A guitar case's lower shell needs a stiff rim that locates the lid, stops it and keeps out dust; 20,000 are needed a year. Measured from the parting plane and a 1080 x 380 mm outline with 85 mm corners, the shell is a 2.3 mm plastic wall that leans in 3 degrees, with its edge 4.2 mm down and 1.4 mm inside the outline, while the lid's rim has a groove 2.6 mm wide and 2.8 mm deep that starts 1.3 mm in. Three hinge leaves, 58 mm long, cross the back at -405, 0 and 405 mm from the middle with their undersides 2.8 mm down, the lining starts 6.2 mm in, and three latches press the rims together with up to 300 N each.

One constant section all round calls for an extrusion. I use 6063 aluminium, bent soft round a former, then aged and anodised. The section is 5.2 mm wide, which leaves 1 mm to the lining, and the 85 mm corner is 16 times that width, so it bends without buckling.

Below the parting plane a slot takes the shell's edge for 6.3 mm between two 1.2 mm legs. The outer leg leans with the shell. The inner leg is extruded 12 degrees open and crimped shut, which sinks a small tooth about 0.3 mm into the plastic.

On top stands a tongue 2 mm wide and 2.2 mm high. It has 0.3 mm a side in the lid's groove and stays 0.6 mm off its floor, so the flat shoulders beside it take the latches' pull.

Three seats, 60 mm long and 2.8 mm deep, let the hinge leaves through. The ends meet with a 0.5 mm gap under the middle hinge.

The model, in CadQuery:

```python
"""Base valance."""

from math import radians, tan
import cadquery as cq

BASE = -1
LENGTH, WIDTH, CORNER = 1080, 380, 85
DRAFT = 3
SLOPE = tan(radians(DRAFT))
T = 1.2
PIN_HOLE = 3.2
VAL_W, VAL_H, SKIN, LAND = 5.2, 10.5, 1.2, 1.3
GROOVE = PIN_HOLE / 2 + T  # its floor is also the hinge leaves' seat
SLOT_DEEP, TONGUE_W, TONGUE_H = 4.2, 2, 2.2
TOOTH = 0.4
TOOTH_DEEP = 8
BUTT = 0.5  # the ends meet under the middle hinge
HINGE_Y = (-405, 0, 405)
HINGE_L = 58


def valance_section(half, splay):
    """(in from the outer edge, deep); the outer leg leans with the shell."""
    a, b, leg = (VAL_W - TONGUE_W) / 2, (VAL_W + TONGUE_W) / 2, VAL_W - SKIN
    tongue = [(a, 0), (a, -TONGUE_H + 0.8), (a + 0.5, -TONGUE_H), (b - 0.5, -TONGUE_H), (b, -TONGUE_H + 0.8), (b, 0)]
    groove = [(LAND, 0), (LAND, GROOVE), (VAL_W - LAND, GROOVE), (VAL_W - LAND, 0)]
    inner = [(VAL_W, SLOT_DEEP), (VAL_W, VAL_H), (leg, VAL_H), (leg, TOOTH_DEEP + 1.2), (leg - TOOTH, TOOTH_DEEP), (leg, TOOTH_DEEP), (leg, SLOT_DEEP)]
    outer = [(SKIN, SLOT_DEEP), (SKIN, VAL_H), (0, VAL_H)]
    return [(0, 0), *(tongue if half == BASE else groove), (VAL_W, 0),
            *[(i + (d - SLOT_DEEP) * tan(radians(splay)), d) for i, d in inner], *[(i + d * SLOPE, d) for i, d in outer]]


half = BASE
splay = 0

x, y = WIDTH / 2, LENGTH / 2
path = (
    cq.Workplane("XY")
    .moveTo(-x, BUTT / 2)
    .lineTo(-x, y - CORNER)
    .tangentArcPoint((CORNER, CORNER))
    .lineTo(x - CORNER, y)
    .tangentArcPoint((CORNER, -CORNER))
    .lineTo(x, -y + CORNER)
    .tangentArcPoint((-CORNER, -CORNER))
    .lineTo(-x + CORNER, -y)
    .tangentArcPoint((-CORNER, CORNER))
    .lineTo(-x, -BUTT / 2)
)

valance = (
    cq.Workplane("XZ", origin=(0, BUTT / 2, 0))
    .polyline([(i - x, half * d) for i, d in valance_section(half, splay)])
    .close()
    .sweep(path)
)

# seats for the hinge leaves
seats = (
    cq.Workplane("XY")
    .pushPoints([(-x, hinge_y) for hinge_y in HINGE_Y])
    .box(4 * VAL_W, HINGE_L + 2, 2 * GROOVE)
)

result = valance.cut(seats)
```
